- Casing of a right-angle worm drive: holds worm and wheel in mesh, keeps their oil, bolts to the machine.
- Datum: middle of the output axis; x towards the input, y up, z towards the cover.
- Base at y = -86: four M10 bolts on 120 x 90 mm.
- Worm axis at y = 75. Taper bearing cups: 47 mm, back at x = -68; 55 mm, back at x = 78. A 47 x 7 mm sealing cap, outer face at x = -85, closes the far bore. Input flange at x = 86: 55 mm spigot, six M6 on 82 mm.
- Output bearing 80 x 16 mm from z = -32, then a 72 mm seal. Machine's face at z = -57: 95 mm spigot, eight M8 on 115 mm.
- The 129.4 mm wheel enters from +z. Cover at z = 42: 134 mm spigot, eight M8 on 149 mm.
- G3/8 oil plug on top.
- Worm thrust 2,500 N either way; 4,700 N per output bearing.
- Whole drive under 20 kg; 10,000 a year.

The bearing seats have to stay round and the oil has to stay in, so the housing is one piece. A split through the shafts would cut the seats in two and leave a long joint to seal. The wheel goes in through the 134 mm opening instead, with 2.3 mm to spare all round.

It is pressure die cast in A380. Iron would be 2.7 times as heavy, in a drive limited to 20 kg, and 10,000 a year pays for the die. Stepped hollows in both sides leave a barrel round the wheel, with a 5 mm wall at the cover's seat. Machined faces carry 0.5 mm of stock.

The worm's bores are open at both ends, so each bearing goes in from its own side. A circlip groove behind the 47 mm cup takes the thrust one way; the input flange takes it the other.

Pads with 11 mm holes stand on the base, the top and both ends.

The model, in CadQuery:

```python
"""Worm housing."""

import math
import cadquery as cq

STOCK = 0.5  # on the machined faces of die castings
DRAFT = 1.5
FLOAT = 0.15  # end play of a shaft between its ball bearings
LEAD_IN = 0.6  # at the mouth of a seal's seat
H80 = (80 + 0.01) / 2  # sliding seat of the ball bearing, H7
N47, N55 = [(d - 0.014) / 2 for d in (47, 55)]  # seats of the taper bearings' cups, N7
PITCH = {3: 0.5, 4: 0.7, 5: 0.8, 6: 1, 8: 1.25}
AXIS_HEIGHT, CENTRES, BOX_TOP, BOX_SIDE = 86, 75, 119, 55
PAD_RISE, PAD_LONG, PAD_INNER, PAD_HOLE, PAD_EDGE, PAD_ACROSS = 1.5, 44, 36.5, 11, 26, 45  # holes 120 x 90
RIM, ROOF, BARREL, WAIST_TOP = 78, 112, 72, 54
TRAY = [(-RIM, RIM, -RIM, ROOF, BOX_SIDE, 41), (-77.5, 77.5, -77.5, 108, 41, 28),  # the hollow of each side, step by step: x, y and z, from and to
        (-77, 77, 57.5, 107.6, 28, 18), (-76.6, 53, 80, 107.3, 18, 3)]
PAD_X = AXIS_HEIGHT - PAD_EDGE
NUT_SEATS = [(x - 10.5, x + 10.5, 100, 111.6, 41, 35.5) for x in (-PAD_X, PAD_X)]  # room for an M10 nut under each top pad
TOP_FINS = [(0, -66, 24), (0, 58, 66), (20, -66, -9), (20, 11, 66)]  # z, from x, to x
CROSS_RIBS, SIDE_FINS = (66, 82.5), (84, 95)
FILLER_X = 42
FILLER_TOP = 113
FILLER_D = 16.662
OUT_FACE, OUT_END, OUT_SPIGOT, OUT_CIRCLE, OUT_THREAD = 57, 60, 95, 115, 14  # worm box 075 output face, 8 x M8
LOBE_R, SCALLOP_AT, SCALLOP_R = 71.5, 77, 15
COVER_SEAT, COVER_TOP, COVER_R, COVER_SPIGOT, COVER_CIRCLE, COVER_THREAD = 42, 47, 81, 134, 149, 12.5
HUB_SHOULDER, OUT_SEAL = 32, (50, 72, 8)
B6010 = (50, 80, 16)
FAR_SEAT = -68
FAR_BORED, NEAR_BORED, CORES_MEET, COVER_BORED = -50, 59, -52, 33  # where the machined seats and the two worm cores end
CLIP_47 = (49.5, 1.75, 1.85)  # DIN 472: groove, ring, groove width
INPUT_CIRCLE = 82
INPUT_THREAD = 13.5


def turned(*profile):
    """A closed (r, z) profile revolved about z."""
    return cq.Workplane("XZ").polyline(profile).close().revolve(360, (0, 0, 0), (0, 1, 0))


def rod(*profile):
    """All between the axis and an open (r, z) profile."""
    return turned((0, profile[0][1]), *profile, (0, profile[-1][1]))


def beyond(profile, way):
    """What a lathe tool takes off: all on one side of a profile, toward +z or -z."""
    far = way * 300
    return turned((profile[0][0], far), *profile, (profile[-1][0], far))


def mouth(r, z, way):
    """The lead-in of a bore that opens at z toward +z or -z, from inside to 1 beyond the face."""
    return [(r, z - way * LEAD_IN), (r + LEAD_IN + 1, z + way)]


def ring(inner, outer, z, long):
    return turned((inner / 2, z), (outer / 2, z), (outer / 2, z + long), (inner / 2, z + long))


def pin(d, long):
    """A drafted boss or core pin, d across at z = 0 and thinner toward z = long."""
    return rod((d / 2, 0), (d / 2 - abs(long) * math.tan(math.radians(DRAFT)), long))


def tapped(d, depth):
    """A blind metric thread along -z, with the rest of its drilled hole."""
    r, end = (d - PITCH[d]) / 2, depth + 1.6 * PITCH[d]
    return turned((0, 0), (d / 2, 0), (d / 2, -depth), (r, -depth), (r, -end), (0, -end - 0.36 * r))


def at(z):
    return cq.Location((0, 0, z))


def circle_of(diameter, count, start, z=0):
    return [cq.Location((0, 0, 0), (0, 0, 1), start + i * 360 / count) * cq.Location((diameter / 2, 0, z)) for i in range(count)]


def placed(shape, *places):
    """A copy of a shape at each of the places."""
    return cq.Workplane().newObject([shape.val().moved(place) for place in places])


def level(x, y, z):
    """A plane that faces +z."""
    return cq.Plane((x, y, z), (1, 0, 0), (0, 0, 1))


def roof(x, z, y=ROOF):
    """A plane that faces +y."""
    return cq.Plane((x, y, z), (1, 0, 0), (0, 1, 0))


def slab(plane, wide, high, r, long, taper=DRAFT):
    """A drafted block on a plane, its corners rounded by r."""
    outline = cq.Sketch().rect(wide, high)
    if r:
        outline = outline.vertices().fillet(r)
    return cq.Workplane(plane).placeSketch(outline).extrude(long, taper=taper)


FLIP = cq.Location((0, 0, 0), (1, 0, 0), 180)
WORM_AXIS = cq.Location(cq.Plane((0, CENTRES, 0), (0, 0, -1), (1, 0, 0)))
FILLER_SEAT = cq.Location(roof(FILLER_X, 0, FILLER_TOP))
PAD_FACES = [  # each face of the box, and the places of its holes along it
    (cq.Plane((0, BOX_TOP, 0), (1, 0, 0), (0, 1, 0)), (-PAD_X, PAD_X)),
    (cq.Plane((0, -AXIS_HEIGHT, 0), (1, 0, 0), (0, -1, 0)), (-PAD_X, PAD_X)),
    (cq.Plane((AXIS_HEIGHT, 0, 0), (0, 1, 0), (1, 0, 0)), (-PAD_X, BOX_TOP - PAD_EDGE)),
    (cq.Plane((-AXIS_HEIGHT, 0, 0), (0, 1, 0), (-1, 0, 0)), (-PAD_X, BOX_TOP - PAD_EDGE))]
PAD_HOLES = [cq.Location(face) * cq.Location((u, v, 0)) for face, along in PAD_FACES for u in along for v in (-PAD_ACROSS, PAD_ACROSS)]
OUT_HOLES = circle_of(OUT_CIRCLE, 8, 0, OUT_FACE)
COVER_HOLES = circle_of(COVER_CIRCLE, 8, 22.5, COVER_SEAT)
INPUT_HOLES = circle_of(INPUT_CIRCLE, 6, 0)
OUT_FACE_CUT = [(35, OUT_END), (OUT_SPIGOT / 2 - 0.5, OUT_END), (OUT_SPIGOT / 2, OUT_END - 0.5), (OUT_SPIGOT / 2, OUT_FACE), (LOBE_R + 1, OUT_FACE)]
OUT_SHOULDER = HUB_SHOULDER + B6010[2] + FLOAT / 2
OUT_BORE_CUT = [(H80, HUB_SHOULDER - 1), (H80, OUT_SHOULDER), (OUT_SEAL[1] / 2, OUT_SHOULDER), *mouth(OUT_SEAL[1] / 2, OUT_END, 1)]


def output_face():
    """The lobed face, spigot and bearing boss that cover and housing share, as cast."""
    top, end = OUT_FACE + STOCK, OUT_END + STOCK
    deep = top - COVER_TOP
    lobes = (
        cq.Sketch()
        .circle(LOBE_R)
        .parray(SCALLOP_AT, 22.5, 360, 8)
        .circle(SCALLOP_R - 0.4, mode="s")
        .reset()
        .clean()
    )
    face = cq.Workplane(level(0, 0, COVER_TOP)).placeSketch(lobes).extrude(deep, taper=2)
    pockets = (
        cq.Sketch()
        .circle(LOBE_R - 3.5)
        .circle(52, mode="s")
        .parray(SCALLOP_AT, 22.5, 360, 8)
        .circle(SCALLOP_R + 3.5, mode="s")
        .reset()
        .parray(OUT_CIRCLE / 2, 0, 360, 8)
        .circle(6.5, mode="s")
        .rect(30, 8, mode="s")  # ribs narrowed beside the threads
        .reset()
        .parray(55.2, 22.5, 360, 8)
        .circle(4, mode="s")
        .reset()
        .clean()
    )
    cores = []
    for pocket in pockets:
        outline = pocket.outerWire()
        floor = outline.offset2D(-deep * math.tan(math.radians(2)), "intersection")[0]
        cores.append(cq.Solid.makeLoft([outline, floor.translate(cq.Vector(0, 0, -deep))]).moved(at(top)))
    face = face.cut(cq.Workplane().newObject(cores))
    face = face.union(rod((44, HUB_SHOULDER), (44.4, 42.5), (66.5, 42.5), (66.5, COVER_TOP), (48.3, COVER_TOP), (47.9, end)))
    face = face.union(placed(rod((6.2, 0), (5.2, -3), (2.5, -5.5)), *circle_of(OUT_CIRCLE, 8, 0, 42.5)))  # bosses behind the threads
    coring = (
        cq.Sketch()
        .circle(49)
        .circle(44.5, mode="s")
        .parray(47, 0, 360, 8)
        .rect(8, 2.5, mode="s")
        .reset()
        .clean()
    )
    face = face.cut(cq.Workplane(level(0, 0, 42.5)).placeSketch(coring).extrude(7.5, taper=3))  # coring round the bearing
    face = face.cut(rod((39.6, HUB_SHOULDER), (39.2, 47.5), (35.6, 47.5), (35.2, end)))
    groove = turned((39, end), (43.5, end), (43.1, 53), (39.4, 53))
    ribs = placed(cq.Workplane().box(8, 2.5, 2 * (OUT_END - 4)), *circle_of(82, 4, 0))  # ribs across the groove
    face = face.cut(groove.cut(ribs))
    return face.cut(placed(pin(6, -OUT_THREAD), *[hole * at(STOCK) for hole in OUT_HOLES]))


def worm_room():
    """The cored passage for the worm and its bearings"""
    return placed(rod((23.25, -AXIS_HEIGHT - STOCK), (22.65, CORES_MEET), (23.7, CORES_MEET), (25.3, 46), (26.4, 46), (27.25, AXIS_HEIGHT + STOCK)), WORM_AXIS)


def input_pins():
    """Cored holes in the input face: six for threads, two to thin the side bosses"""
    return placed(pin(4.6, -15), *[WORM_AXIS * hole * at(AXIS_HEIGHT + STOCK) for hole in INPUT_HOLES + circle_of(67, 2, 0)])


def housing_half():
    """The outside of the casting, on one side of its middle plane."""
    mid, high, rim, end = (BOX_TOP - AXIS_HEIGHT) / 2, BOX_TOP + AXIS_HEIGHT, AXIS_HEIGHT - PAD_RISE, AXIS_HEIGHT + STOCK
    upward = (True, True, False)
    tube = placed(rod((30.2, -end), (31, -45.5), (29, -43), (29, 43), (32.8, 45.5), (32.2, end)), WORM_AXIS)
    tube = tube.cut(cq.Workplane(cq.Plane((-78, 104.7, 0), (1, 0, 0), (0, -0.03, 1))).box(131, 9, 30, centered=False))

    half = (
        cq.Workplane(level(0, mid, 0))
        .box(2 * rim, high - 2 * PAD_RISE, BOX_SIDE - 1, centered=upward)
        .edges("|Z")
        .chamfer(2.5)
    )
    base, tall = level(0, mid, PAD_INNER), BOX_SIDE - PAD_INNER
    pads = (
        cq.Workplane(base)
        .box(2 * end, high + 2 * STOCK, tall, centered=upward)
        .edges("|Z")
        .chamfer(5.5)
        .cut(cq.Workplane(base).box(2 * (AXIS_HEIGHT - PAD_LONG), 2 * high, tall, centered=upward))
        .cut(cq.Workplane(base).box(2 * high, high - 2 * PAD_LONG, tall, centered=upward))
    )
    half = half.union(pads)
    for left, right, low, top, start, floor in TRAY + NUT_SEATS:
        half = half.cut(slab(level((left + right) / 2, (low + top) / 2, start), right - left, top - low, 1.5, floor - start))
    for s in (1, -1):  # sunk panels in the ends
        half = half.cut(slab(cq.Plane((s * rim, 79, 0), (0, 1, 0), (s, 0, 0)), 58, 70, 3, -3, 5))
    half = half.cut(rod((COVER_R + 0.6, 40), (COVER_R + 1, BOX_SIDE)))  # room for the cover
    waist = turned((BARREL - 1, 0), (BARREL - 1, 22.5), (130, 24.8), (130, 0))  # the waist between the trays
    half = half.cut(waist.cut(cq.Workplane(level(0, WAIST_TOP, 0)).box(300, 100, 60, centered=(True, False, True))))
    half = half.cut(slab(roof(0, 0, ROOF + 8), 4 * rim, 2 * PAD_INNER + 1, 0, -8, 3))
    for z, first, last in TOP_FINS:
        half = half.union(slab(roof((first + last) / 2, z), last - first, 3.5, 1.2, 5, 4))
    for x in CROSS_RIBS:
        for s in (1, -1):
            half = half.union(slab(roof(s * x, 0), 3.5, 2 * PAD_INNER + 4, 0, 5.2, 4))
    for x in (-PAD_X, PAD_X):  # wall over the nut's room
        half = half.union(
            cq.Workplane("YZ", origin=(x, 0, 0))
            .polyline([(ROOF, 31), (ROOF + 4.5, PAD_INNER + 1), (ROOF, PAD_INNER + 1)])
            .close()
            .extrude(13, both=True)
        )
    for y in SIDE_FINS:
        half = half.union(slab(level(0, y, 15), 78, 3.8, 1.5, 25))
    for x, long, wide, top in [(74, 14, 13.6, 47.5), (63, 12, 7.5, 43)]:  # boss of an input flange screw, and its nose
        half = half.union(slab(level(x, CENTRES, 25), long, wide, 2, top - 25))
    half = half.union(slab(level(73, ROOF - 5, 17), 14, 6, 0, 4))  # web behind the upper one
    half = half.union(tube)
    half = half.union(rod((BARREL + 0.5, 22.7), (BARREL, COVER_SEAT + STOCK)))
    half = half.union(placed(rod((12.8, -13), (12.2, STOCK)), FILLER_SEAT))
    for hole, start in zip(INPUT_HOLES[2:5], (66.5, 74, 52)):
        half = half.union(placed(rod((3, start), (6.2, start + 4), (5.7, end)), WORM_AXIS * hole))
    half = half.cut(pin(5.5, -8.5).translate((63.5, 41, 28)))  # coring behind the lower boss
    for first, last in [(56.5, CROSS_RIBS[0] - 2), (CROSS_RIBS[0] + 2, CROSS_RIBS[1] - 2)]:  # the roof dips to the tube over the input bearing
        half = half.cut(slab(roof((first + last) / 2, 7.7), last - first, 11.4, 1.5, -9, 3).cut(tube))
    core = slab(level(0, 0, 0), 8, 11, 1.5, -4, 4)
    half = half.cut(placed(core, *[hole * cq.Location((u, 0, STOCK)) for hole in PAD_HOLES if hole.toTuple()[0][2] > 0 for u in (-12, 12)]))
    return half.cut(cq.Workplane(level(0, 0, -100)).box(500, 500, 100, centered=upward))


def housing_casting():
    half = housing_half()
    return (
        half.union(half.mirror("XY"))
        .union(placed(rod((7, -17), (6.5, STOCK)), *COVER_HOLES))
        .union(rod((BARREL, -COVER_SEAT - STOCK), (BARREL - 0.2, -COVER_TOP)))
        .cut(rod((60, -COVER_TOP), (60, -42.5), (65, -42.5), (COVER_SPIGOT / 2 - 0.4, COVER_SEAT + STOCK)))
        .cut(worm_room())
        .cut(placed(pin(14, -16), FILLER_SEAT * at(STOCK)))
        .cut(placed(pin(6, -COVER_THREAD), *[hole * at(STOCK) for hole in COVER_HOLES]))
        .cut(input_pins())
        .union(placed(output_face(), FLIP))
    )


far, near, spigot = N47, N55, COVER_SPIGOT / 2
housing = (
    housing_casting()
    .intersect(cq.Workplane(level(0, (BOX_TOP - AXIS_HEIGHT) / 2, 0)).box(2 * AXIS_HEIGHT, BOX_TOP + AXIS_HEIGHT, 200))
    .cut(rod((spigot, COVER_BORED), (spigot, COVER_SEAT - 1), (spigot + 1, COVER_SEAT), (COVER_R + 0.3, COVER_SEAT), (COVER_R + 0.3, COVER_SEAT + 1)))
    .cut(placed(beyond(OUT_FACE_CUT, 1), FLIP))
    .cut(placed(rod((FILLER_D / 2, -17), (FILLER_D / 2, 0), (12.5, 0), (12.5, 1)), FILLER_SEAT))
    .cut(placed(rod((far, FAR_BORED), *mouth(far, -AXIS_HEIGHT, -1)), WORM_AXIS))
    .cut(placed(rod((near, NEAR_BORED), (near, AXIS_HEIGHT - 1), (near + 1, AXIS_HEIGHT)), WORM_AXIS))
    .cut(placed(rod(*OUT_BORE_CUT), FLIP))
    .cut(placed(ring(40, CLIP_47[0], FAR_SEAT - CLIP_47[2], CLIP_47[2]), WORM_AXIS))
    .cut(placed(tapped(8, COVER_THREAD), *COVER_HOLES))
    .cut(placed(tapped(8, OUT_THREAD), *[FLIP * hole for hole in OUT_HOLES]))
    .cut(placed(tapped(6, INPUT_THREAD), *[WORM_AXIS * hole * at(AXIS_HEIGHT) for hole in INPUT_HOLES]))
    .cut(placed(rod((PAD_HOLE / 2, 0), (PAD_HOLE / 2, -13)), *PAD_HOLES))
)

result = housing
```
